Two angular contact bearings in the end of a worm's housing need holding against 670 N of thrust, and the same part must carry the worm's encoder. Take the shaft's axis and the outer face of the bearings as datum. The bearings are 26 mm across, in a bore whose mouth lies 1.5 mm further out; each may be up to 0.25 mm narrow. Only the outer rings may be touched. On the shaft sits a turning nut, 16 mm across flats and 5 mm high, and the thread under it ends at 6 mm. From there a 6 mm shaft runs on to 18.5 mm, and the encoder, 22 mm across, needs the last 8.5 mm of it. The housing has M4 threads 17 mm to either side. The base plate lies 14.5 mm below the axis. Twenty are needed a year.

The clamping force must land on the bearings, never on the housing. So a 25.95 mm spigot, 2.2 mm long, enters the bore by 1.5 mm and the flange stands 0.7 mm off. With both bearings at their narrowest, 0.2 mm is still left.

Two M4 screws at 0.8 N m give about 0.8 / (0.2 × 0.004) = 1,000 N each. The 2 kN together is three times the thrust.

A recess of 22 mm, 7 mm deep, clears the nut and inner ring, and leaves a narrow land on the outer ring. The 8 mm hole behind it passes the shaft with 1 mm all round. With both bearings at their narrowest the keeper sits 0.5 mm further in, and the floor of a 6.5 mm recess would then touch the end of the turning M10 thread, which is too wide for that hole. The depth of 7 mm keeps 0.5 mm free there and leaves a 3 mm floor. A total thickness of 10 mm puts the encoder's face where 8.5 mm of shaft is left.

It is 6061-T6 plate: the 42 × 28 mm outline is cut by laser, then spigot, recess and holes are milled in one set-up, which keeps them concentric.

CAD program (FreeCAD, mm):

```python
"""Keeper. Its spigot nips the bearings' outer rings at z = 0, and its flange stays off the block even if both are 0.25 narrow.
It carries the encoder on its other face."""

import FreeCAD as App
import Part
from FreeCAD import Vector

RUN = 0.05
THIN_LEAD_IN = 0.3
CLEAR = {2.5: 2.9, 3: 3.4, 4: 4.5, 5: 5.5, 6: 6.6}
WORM_BEARING = (10, 26, 8)
BLOCK_W = 42
BLOCK_LIP = (22, 2)
KEEPER_T = 10
KEEPER_H = 28
KEEPER_RECESS = 7  # its floor stays 0.5 off the worm's thread even if both bearings are 0.25 narrow
KEEPER_HOLE = 8
KEEPER_SCREW = 17
KEEPER_SEAT, KEEPER_GAP = 1.5, 0.7  # its spigot goes so far into the block, and its flange stands so far off it

KEEPER_SPIGOT = (WORM_BEARING[1] - RUN, KEEPER_SEAT + KEEPER_GAP)

across, long = KEEPER_SPIGOT
spigot = Part.makeCylinder(across / 2, long)
spigot = spigot.makeChamfer(THIN_LEAD_IN, [e for e in spigot.Edges if abs(e.CenterOfMass.z) < 1e-4])

flange = Part.makeBox(BLOCK_W, KEEPER_H, KEEPER_T - long, Vector(-BLOCK_W / 2, -KEEPER_H / 2, long))
flange = flange.makeFillet(2, [e for e in flange.Edges if e.BoundBox.ZLength > 1])

keeper = spigot.fuse(flange).removeSplitter()
keeper = keeper.cut(Part.makeCylinder(BLOCK_LIP[0] / 2, KEEPER_RECESS))
keeper = keeper.cut(Part.makeCylinder(KEEPER_HOLE / 2, KEEPER_T + 2, Vector(0, 0, -1)))
for x in (-KEEPER_SCREW, KEEPER_SCREW):
    keeper = keeper.cut(Part.makeCylinder(CLEAR[4] / 2, KEEPER_T + 2, Vector(x, 0, -1)))

result = keeper
Part.show(result)
```
